Four AAA cells (IEC R03, up to 10.5 by 44.5) power a walking toy, and this part holds them two over two in its trunk, loaded from below. In mm from the middle plane (x), rearward (y) and above the floor (z), it rests on a seat at z = 27.2 between ribs 25 apart. A 4.34 spigot along x at (103.5, 44) holds it in a 2.6 gap between two bosses. Contact plates 0.4 thick and 8 wide stand at both ends of the cells, two with tabs that leave upward. A circuit board lies on top with its underside at z = 54 and holes for 2 mm screws at x = ±10, y = 81.2. The belly door's captive M2 by 8 screw, waisted over its first 4.9, seats its head at z = 25.7, y = 101.5, and needs a brass thread, 3 by 3. Yearly need: 100,000.

The cells set the bay: 22.2 wide for two cells side by side, and 50 long, which leaves 5.5 for contacts and springs. I mould it in ABS as a box that opens downward, with 1.3 walls and half a degree of draft in the deep bay.

Ribs inside both ends leave a 0.4 slot, into which the contact plates are pushed from below. Two slots in the roof let the solder tabs out.

At 24.8 wide the box sits between the trunk's ribs with 0.1 a side. A rear lug, 2.6 thick where it is clamped, has a 4.45 hole for the spigot; it lies across the pull, so a sliding pin forms it. The lug's top and two 4.4 posts carry the board at z = 54.

For the door, a 6.4 boss takes the insert from z = 30.6 to 33.6, exactly 4.9 above the screw's seat. Below it the bore is 3.4 wide, so the loosened screw's thread has room to hang free. The insert's own hole is 2.7 wide, so that the insert, set hot from below, bites 0.15 a side. In a hole 3.0 wide, the same as the insert, nothing would grip the brass, and the tightened screw would pull it down toward the wider bore.

The model, in build123d:

```python
"""Battery box."""

import math
from collections import namedtuple
from build123d import *

DRAFT = 1
BOSS_DRAFT = 0.6
WALL, RIB, SEAM = 1.6, 1.3, 0.1
Screw = namedtuple("Screw", "d pilot clear head head_h well boss")
SMALL = Screw(2, 1.6, 2.2, 3.8, 1.6, 4.4, 4.4)
LARGE = Screw(2.6, 2.1, 2.8, 4.9, 2.1, 5.4, 5.4)
SPIGOT_WALL = 1.1
WELL_FLOOR = 1.5
LUG = 1.3  # half the thickness of a lug between two bosses
CAPTIVE_L, CAPTIVE_WAIST = 8, (1.4, 4.9)  # the belly door is tapped M2: its screw is turned right through, and then hangs there by its waist
INSERT_D, INSERT_L, INSERT_BOSS = 3, 3, 6.4  # the brass insert for that screw, and the boss round it
INSERT_HOLE = 2.7  # the insert is set hot, and bites 0.15 a side
TRUNK_SCREWS = [((18, 41), LUG), ((33, 70.6), LUG), ((103.5, 44), LUG), ((85, 70.8), 0)]  # place, and the lug between the bosses
CELL_PITCH, CELL_Z = 10.7, 30.3
BAY_Y, BAY_Z, BAY_HALF = (47, 97), (27.2, 46.4), 11.1
CONTACT_W = 8
CONTACT_T = 0.4
DOOR_SCREW_Y = 101.5
BOARD_Z = 54
BOARD_SCREWS = [(x, 81.2) for x in (-10, 10)]


def polar(r, angle, about=(0, 0)):
    return about[0] + r * math.cos(math.radians(angle)), about[1] + r * math.sin(math.radians(angle))


def way(a, b):
    return math.degrees(math.atan2(b[1] - a[1], b[0] - a[0]))


def slope(angle):
    return math.tan(math.radians(angle))


def polygon(points):
    turning = sum(a[0] * b[1] - a[1] * b[0] for a, b in zip(points, [*points[1:], points[0]]))
    return Face(Wire.make_polygon(points if turning > 0 else points[::-1]))


def oblong(u0, u1, v0, v1, r=0):
    if r:
        return hull(*[(p, r) for p in ((u0 + r, v0 + r), (u1 - r, v0 + r), (u1 - r, v1 - r), (u0 + r, v1 - r))])
    return polygon([(u0, v0), (u1, v0), (u1, v1), (u0, v1)])


def hull(*circles):
    """The outline of a band round circles (centre, radius), given counter-clockwise."""
    pairs = list(zip(circles, [*circles[1:], circles[0]]))
    normals = [way(a, b) - math.degrees(math.acos((ra - rb) / math.dist(a, b))) for (a, ra), (b, rb) in pairs]
    edges = []
    for ((a, ra), (b, rb)), before, after in zip(pairs, [normals[-1], *normals], normals):
        edges.append(Edge.make_three_point_arc(*(polar(ra, before + (after - before) % 360 * k / 2, a) for k in range(3))))
        edges.append(Edge.make_line(polar(ra, after, a), polar(rb, after, b)))
    return Face(Wire(edges))


def drawn(outline, a, b, draft=0, plane=Plane.XY):
    """An outline at level a of a plane, extruded to level b and narrowing by the draft."""
    reach = (0, 0, abs(b - a))
    solid = Solid.extrude_taper(outline, reach, draft) if draft else Solid.extrude(outline, reach)
    return (solid if b > a else solid.mirror(Plane.XY)).moved(plane.offset(a).location)


def turned(at, d, a, b, draft=0, plane=Plane.XY):
    """A round post or hole, d across at level a, narrowing by the draft on its way to level b."""
    base = Plane(plane.from_local_coords((*at, a)), plane.x_dir, plane.z_dir * math.copysign(1, b - a))
    if draft:
        return Solid.make_cone(d / 2, d / 2 - abs(b - a) * slope(draft), abs(b - a), base)
    return Solid.make_cylinder(d / 2, abs(b - a), base)


def across(outline, a, b, draft=0):
    """An outline of the side view, extruded along x."""
    return drawn(outline, a, b, draft, Plane.YZ)


def boss(at, d, a, b, draft=0):
    """A post or hole along x."""
    return turned(at, d, a, b, draft, Plane.YZ)


def cut(*tools):
    for tool in tools:
        add(tool, mode=Mode.SUBTRACT)


def lead_in(at, d, level, into, plane=Plane.XY):
    """The 0.3 chamfer at the mouth of a hole that runs in the direction into (1 or -1)."""
    return turned(at, d + 0.6, level, level + 0.35 * into, 45, plane)


def spigot_hole(screw):
    return screw.pilot + 2 * SPIGOT_WALL + 0.15


def insert_end(seat):
    return seat + CAPTIVE_WAIST[1] + INSERT_L


def insert_bore(at, seat):
    """Above a door's screw seat: room for the loosened screw's thread, then the insert's hole."""
    start = seat + CAPTIVE_WAIST[1]
    return turned(at, INSERT_D + 0.4, start, seat, -BOSS_DRAFT).fuse(turned(at, INSERT_HOLE, start, insert_end(seat)))


def box_lug_hole():
    return boss(TRUNK_SCREWS[2][0], spigot_hole(LARGE), -LUG - 1, LUG + 1)


def bay():
    (front, back), (low, top), edge = BAY_Y, BAY_Z, CELL_PITCH / 2 + CONTACT_W / 2
    slack = (top - low) * slope(0.5)
    with BuildPart() as room:
        add(drawn(oblong(-BAY_HALF, BAY_HALF, front - slack, back + slack), low, top, 0.5))
        for y, s, start in ((front, 1, low), (back, -1, CELL_Z + CONTACT_W / 2 + SEAM)):  # the contacts wedge behind these ribs
            near, far = y + s * CONTACT_T, y + s * (CONTACT_T + RIB)
            for x in (-1, 1):
                cut(drawn(oblong(*sorted((x * (edge - 0.8), x * (BAY_HALF + 1))), *sorted((near, far))), top, low, 0.5))
                cut(drawn(oblong(*sorted((x * (edge - slack), x * (BAY_HALF + 1))), *sorted((y - s, far))), top, low, 0.5))
            cut(drawn(oblong(edge - CELL_PITCH - slack, CELL_PITCH - edge + slack, *sorted((y - s, far))), top, start, 0.5))
    return room.part


(front, back), (low, top), (lug_y, lug_z) = BAY_Y, BAY_Z, TRUNK_SCREWS[2][0]
half, lug, seat = BAY_HALF + RIB, LUG + (lug_z - low) * slope(0.5), low - WELL_FLOOR
floor = seat + CAPTIVE_L + 1
with BuildPart() as box:
    add(drawn(oblong(-half, half, front - RIB - 0.17, back + RIB + 0.17, 1), low, top + RIB, 0.5))
    add(drawn(oblong(-lug, lug, back, lug_y + 3.4), low, BOARD_Z, 0.5))  # lug; its top carries the board
    cut(across(oblong(back - 1, back + 2.5, top + RIB, BOARD_Z + 1), -3, 3))
    add(turned((0, DOOR_SCREW_Y), INSERT_BOSS, low, floor + WALL, DRAFT))
    for at in BOARD_SCREWS:
        add(turned(at, SMALL.boss, top + RIB, BOARD_Z, BOSS_DRAFT))
        cut(turned(at, SMALL.pilot + 0.05, BOARD_Z, top + RIB, BOSS_DRAFT), lead_in(at, SMALL.pilot, BOARD_Z, -1))
    cut(bay(), box_lug_hole(), insert_bore((0, DOOR_SCREW_Y), seat), turned((0, DOOR_SCREW_Y), SMALL.clear, insert_end(seat), floor))
    for x in (-CELL_PITCH / 2, CELL_PITCH / 2):  # the terminals' tabs
        cut(drawn(oblong(x - 1.4, x + 1.4, back - 1, back), top - 1, top + RIB))

result = box.part
```
